- Job: the upright part of two stiffening rings inside a submersible's cylindrical pressure hull. They keep the shell from buckling.
- Shell: 520.7 mm inside radius, 12.7 mm wall, not perfectly round. Each ring supports about 690 mm of its length.
- A rolled strip, 50 x 6.35 mm, is welded along the web's inner edge as a flange. It will be rolled to suit the web.
- Load: 3.67 MPa outside pressure, with a factor of 1.5 against collapse of the ring.
- Cabin: a clear radius of 440 mm must remain inside the flange.
- Bilge water must be able to run past each ring at the bottom.
- The rings go in through the open end of the shell and are welded there. Damp, salty air.
- Two complete rings a year.

The ring has to be stiff and has to touch a shell that isn't quite round. A one-piece ring could not do both, so I cut each ring as three identical arcs. Each is jacked against the shell, and the butts are welded through 1.5 mm gaps.

At 1.5 times the pressure the ring needs I = pLR³/3E = 5.5 x 690 x 527³ / (3 x 206,000) = 0.9 million mm⁴. A web 63.5 mm deep and 9.53 mm thick, with its flange and about 128 mm of shell, gives about 2 million. The flange then ends at a radius of 451 mm, so the cabin keeps its room.

S355 matches the load and welds well. Laser cutting gives the 520.55 mm outer edge directly, with no tooling. The outer corners are cut away to a 25 mm radius. At the bottom butt two of them make a drain 50 mm wide, and the rest keep all arcs alike.

The model, in OpenSCAD:

```openscad
// Frame web. The snipes of the lowest butt are the bilge's limber hole.

$fn = 720;

T10 = 9.53;
T13 = 12.7;
FIT_UP = 0.15;  // a side, round whatever is welded into a hole
HULL_R = 533.4;
WALL = T13;  // wall
CABIN_R = HULL_R - WALL;
FRAME_R = 457;
// each arc is jacked against the shell, and the butts are welded through this gap
FRAME_ARCS = 3;
FRAME_GAP = 1.5;
FRAME_SNIPE = 25;

FRAME_ARC = 360 / FRAME_ARCS;
FRAME_BUTT = FRAME_GAP / FRAME_R * 180 / PI;

function polar(r, angle) = [r * cos(angle), r * sin(angle)];

module web() {
    linear_extrude(T10)
        difference() {
            intersection() {
                difference() {
                    circle(CABIN_R - FIT_UP);
                    circle(FRAME_R);
                }
                polygon([
                    [0, 0],
                    for (a = [FRAME_BUTT / 2, FRAME_ARC / 2, FRAME_ARC - FRAME_BUTT / 2])
                        polar(2 * HULL_R, a)
                ]);
            }
            for (a = [0, FRAME_ARC])
                translate(polar(CABIN_R, a))
                    circle(FRAME_SNIPE);
        }
}

web();
```
